- Four of these stack on a motor's end turns. Each holds one copper connection ring and insulates it from the next. 6,000 a year.
- Datum: motor axis and the seat below, angles from one tooth.
- Copper ring: 83 mm bore, 90.8 mm outside, 1.5 mm thick, with a 2.3 mm round notch at radius 45.6, 8°. Its tabs reach in to radius 35.7.
- 24 coil leads, 1.4 mm thick, rise at radius 38.1, 4.5° either side of every 30°. They must find the ring's 1.5 mm holes.
- Insulated wires, 2.8 mm thick, may rise at radius 38, midway between teeth.
- The seat below has notches 4.15 mm wide and 1.6 mm deep at 0°, 90° and 210°, round radius 46. Each further carrier sits 30° on from the last.
- Room: 61 to 94.5 mm diameter, 14 mm for all four.
- 155 °C, 300 V bus, potted afterwards.

One shape has to work at four levels, so each carrier offers on top what it needs below. Three feet enter the seat at 0°, 90° and 210°. The rim's own notches are 30° further on, and the uneven spacing allows only that position.

It is moulded in PPS-GF40, which stands the heat. One tool makes all 6,000.

A 1.5 mm floor parts neighbouring rings. The rim rises 1.6 mm above it, just over the copper's thickness, so the next carrier rests on plastic. Each level takes 3.1 mm, and four take 12.4 mm of the 14 mm.

A 2 mm nose fits the copper ring's notch and sets its angle. Through the floor, 24 funnels narrow from 3.2 to 1.7 mm and guide the leads towards the ring's holes. Twelve plain 3.2 mm holes pass the insulated wires at any tooth gap.

The part in OpenSCAD (millimetres):

```openscad
// Ring carrier. A tray that seats one connection ring and parts it from the next; its funnels lead the coils' ends into the ring's holes.

$fn = 96;
RING_FN = 360;  // facets of the large rings
eps = 0.01;

TEETH = 12;
TOOTH_STEP = 360 / TEETH;
LEAD_AT = [38, 3];
TERMINAL_R = 38;

// each ring lies in a carrier
CARRIER_ID = 66;
CARRIER_OD = 93.6;
CARRIER_T = 1.5;
RIM_W = 1.2;
RIM_H = 1.6;

// a carrier fits only one tooth on from the one below
FOOT_W = 4;
FOOT_H = 1.4;
FOOT_PLAY = 0.15;
FOOT_ANGLES = [0, 90, 210];

NOSE_D = 2;
NOSE_ANGLE = 8;

// holes for the coils' ends and for the leads
FUNNEL = [3.2, 1.7];
TERMINAL_WAY = 3.2;

BUS_STEP = CARRIER_T + RIM_H;

LEADS = [[LEAD_AT[0], -LEAD_AT[1]], LEAD_AT];  // start and finish

outer = CARRIER_OD / 2;
rim = CARRIER_OD / 2 - RIM_W;

// Blocks across the rim at the feet's angles, up from z = 0.
module foot_blocks(width, height, first = 0) {
    for (a = FOOT_ANGLES)
        rotate([0, 0, first + a])
            translate([rim - 2 * RIM_W, -width / 2, 0])
                cube([4 * RIM_W, width, height]);
}

// Room for the feet of a ring carrier, up from z = 0.
module foot_notches(first = 0) {
    foot_blocks(FOOT_W + FOOT_PLAY, RIM_H + eps, first);
}

module tray() {
    rotate_extrude($fn = RING_FN)
        polygon([
            [CARRIER_ID / 2, 0],
            [outer, 0],
            [outer, BUS_STEP],
            [rim + 0.3, BUS_STEP],
            [rim, BUS_STEP - 0.3],
            [rim, CARRIER_T],
            [CARRIER_ID / 2, CARRIER_T]
        ]);
}

module nose() {
    rotate([0, 0, NOSE_ANGLE])
        translate([rim, 0, 0])
            cylinder(d = NOSE_D, h = BUS_STEP - 0.3);
}

module feet() {
    intersection() {
        rotate_extrude($fn = RING_FN)
            translate([rim, -FOOT_H])
                square([RIM_W, FOOT_H + eps]);
        translate([0, 0, -FOOT_H - eps])
            foot_blocks(FOOT_W, FOOT_H + 3 * eps);
    }
}

module funnel() {
    flare = (FUNNEL[0] - FUNNEL[1]) / CARRIER_T * eps;
    translate([0, 0, -eps])
        cylinder(d1 = FUNNEL[0] + flare, d2 = FUNNEL[1] - flare, h = CARRIER_T + 2 * eps);
}

difference() {
    union() {
        tray();
        nose();
        feet();
    }

    translate([0, 0, CARRIER_T])
        foot_notches(TOOTH_STEP);

    for (i = [0 : TEETH - 1]) {
        rotate([0, 0, i * TOOTH_STEP])
            for (p = LEADS)
                translate(p) funnel();

        rotate([0, 0, (i + 0.5) * TOOTH_STEP])
            translate([TERMINAL_R, 0, -eps])
                cylinder(d = TERMINAL_WAY, h = CARRIER_T + 2 * eps);
    }
}
```
